- Closes the filling neck of a 16-litre spray tank on a drone. It is opened at every refill, in wet gloves.
- Datum: the neck's mouth.
- Neck: 109 mm outside, may vary by 1%. Its thread ridge is 2.8 mm high and 1.5 mm wide at the crest, with 15° flanks, 7 mm pitch and two turns; it starts 8.5 mm below the mouth.
- Seal: a flat rubber ring on the mouth, 3 mm thick, pressed to 2.3 mm.
- A tether ring round the neck leaves 28 mm of height below the mouth.
- The tether's eye, 12 mm bore and 2 mm thick, must swivel on top of the cap.
- An 8 mm push-in breather plug has to fit and keep the eye on.
- Farm chemicals, sun. 300 a year. The mould can't unscrew a thread.

Polypropylene resists the chemicals and moulds well. Plain, it turns brittle in the sun, so it must be a black, UV-stabilised grade. As the mould can't unscrew, I mould the cap with a plain tapered bore, and afterwards turn the bore straight and cut the thread groove. Left tapered, the bore would be 0.35 mm tighter on the radius at the crown, and a large neck would jam.

The bore clears the neck by 0.7 mm all round; 1% on 109 mm is 0.55 mm on the radius, so a large neck still enters. Behind the groove 1.4 mm of wall remains. The groove runs out in a 45° chamfer at the mouth, so the thread starts blunt, with no feather edge to tear or cross.

For gloves there are four wings, standing 5 mm above the crown and over 4 mm outside the skirt. The cap is 31 mm deep, with a 3 mm crown, and ends about 26 mm below the neck's mouth, clear of the tether.

A central boss lifts the tether's eye 1 mm above the wings. The eye turns on an 11 mm spigot, and the breather pushes into the 8 mm hole through it.

CAD program (FreeCAD, mm):

```python
"""Filler cap, crown up. The origin is on its axis at the open rim; the neck's mouth lies at z = 25.7."""

import math
import FreeCAD as App
import Part
from FreeCAD import Vector

# ridge and play allow for 1% on the diameter
FILLER_D = 109
FILLER_PITCH = 7
FILLER_RIDGE = 2.8
FILLER_CREST = 1.5
FILLER_PLAY = 0.7
FILLER_LEAD_IN = 8.5
NECK_FLANK = 15  # trapezoidal, so that a cap cannot ride over it
CAP_T = 3
CAP_H = 31
CAP_SEAL_FITTED = 2.3
CAP_SKIN, GROOVE_PLAY = 1.4, 0.6  # behind and across a cap's groove
CAP_MOUTH = 0.3  # the mouth's chamfer starts so far outside the groove's root
CAP_WING_H, CAP_WING_TURN = 5, 22
O = Vector(0, 0, 0)
Z = Vector(0, 0, 1)


def tan(a):
    return math.tan(math.radians(a))


def half_section(points):
    """Points (radius, distance along the axis) as a closed wire."""
    points = [Vector(r, 0, z) for r, z in points]
    return Part.makePolygon(points + points[:1])


def thread_turn(r, crest):
    """One turn of a neck thread's ridge, standing on that radius and rising from z = 0."""
    foot = crest / 2 + (FILLER_RIDGE + 0.3) * tan(NECK_FLANK)
    top = r + FILLER_RIDGE
    section = half_section([(r - 0.3, -foot), (top, -crest / 2), (top, crest / 2), (r - 0.3, foot)])
    helix = Part.makeHelix(FILLER_PITCH, FILLER_PITCH, r)
    return Part.Wire(helix).makePipeShell([section], True, True)


def slot(x, length, width, z):
    """A slot's outline along x, centred on that x; the length is between the centres of its ends."""
    x1, x2, w = x - length / 2, x + length / 2, width / 2
    return Part.Wire([
        Part.LineSegment(Vector(x1, -w, z), Vector(x2, -w, z)).toShape(),
        Part.Arc(Vector(x2, -w, z), Vector(x2 + w, 0, z), Vector(x2, w, z)).toShape(),
        Part.LineSegment(Vector(x2, w, z), Vector(x1, w, z)).toShape(),
        Part.Arc(Vector(x1, w, z), Vector(x1 - w, 0, z), Vector(x1, -w, z)).toShape(),
    ])


VENT_D = 8
TETHER_T = 2
SWIVEL_D = 11
SWIVEL_H = TETHER_T + 0.5
TETHER_TOP = CAP_H + CAP_WING_H + 1
VENT_L = TETHER_TOP + SWIVEL_H - CAP_H + CAP_T

threaded = True

bore = FILLER_D / 2 + FILLER_PLAY
cap_radius = bore + FILLER_RIDGE + CAP_SKIN
# A cap's groove goes one turn past the start of the neck's ridge, and its flank draws up under the ridge.
groove_end = CAP_H - CAP_T - CAP_SEAL_FITTED - FILLER_LEAD_IN + FILLER_PITCH + 0.6 * GROOVE_PLAY
lead = FILLER_RIDGE + CAP_MOUTH

cap = Part.makeCone(cap_radius + 0.5, cap_radius, CAP_H)
cap = cap.makeFillet(2, [e for e in cap.Edges if e.CenterOfMass.z > CAP_H - 0.01])

parts = []
for r in (29, 52):  # raised rings
    ring = half_section([(r - 1.4, CAP_H), (r + 1.4, CAP_H), (r + 0.6, CAP_H + 1), (r - 0.6, CAP_H + 1)])
    parts.append(Part.Face(ring).revolve(O, Z, 360))
# lifts the tether over the wings
parts.append(Part.makeCone(SWIVEL_D / 2 + 2, SWIVEL_D / 2 + 1.8, TETHER_TOP - CAP_H, Vector(0, 0, CAP_H)))
parts.append(Part.makeCylinder(SWIVEL_D / 2, SWIVEL_H, Vector(0, 0, TETHER_TOP)))

# turned so that the seams of the round faces lie inside a wing
cap = cap.multiFuse(parts).rotated(O, Z, CAP_WING_TURN)

# wings
wing_top = CAP_H + CAP_WING_H
wing = Part.makeLoft([
    slot(50, 28 - 3.6, 3.6, 0),
    slot(50, 28 - 3.6, 3.6 - 2 * wing_top * tan(1), wing_top),
], True, True)
cap = cap.multiFuse([wing.rotated(O, Z, CAP_WING_TURN + 90 * k) for k in range(4)]).removeSplitter()

# before threading the bore is the tapered hole that the mould's core leaves
depth = CAP_H - CAP_T
if threaded:
    cap = cap.cut(Part.makeCylinder(bore, depth))
else:
    cap = cap.cut(Part.makeCone(bore, bore - depth / 80, depth))

# The groove runs out in the mouth's chamfer, so the thread starts blunt.
cap = cap.cut(Part.makeCone(bore + lead, bore - lead, 2 * lead))
if threaded:
    turn = thread_turn(bore, FILLER_CREST + GROOVE_PLAY)
    for k in range(math.ceil(groove_end / FILLER_PITCH + 0.4)):
        cap = cap.cut(turn.translated(Vector(0, 0, groove_end - (k + 1) * FILLER_PITCH)))

vent = Part.makeCone(VENT_D / 2, (VENT_D + 0.25) / 2, VENT_L, Vector(0, 0, TETHER_TOP + SWIVEL_H), Vector(0, 0, -1))
cap = cap.cut(vent)

result = cap
Part.show(result)
```
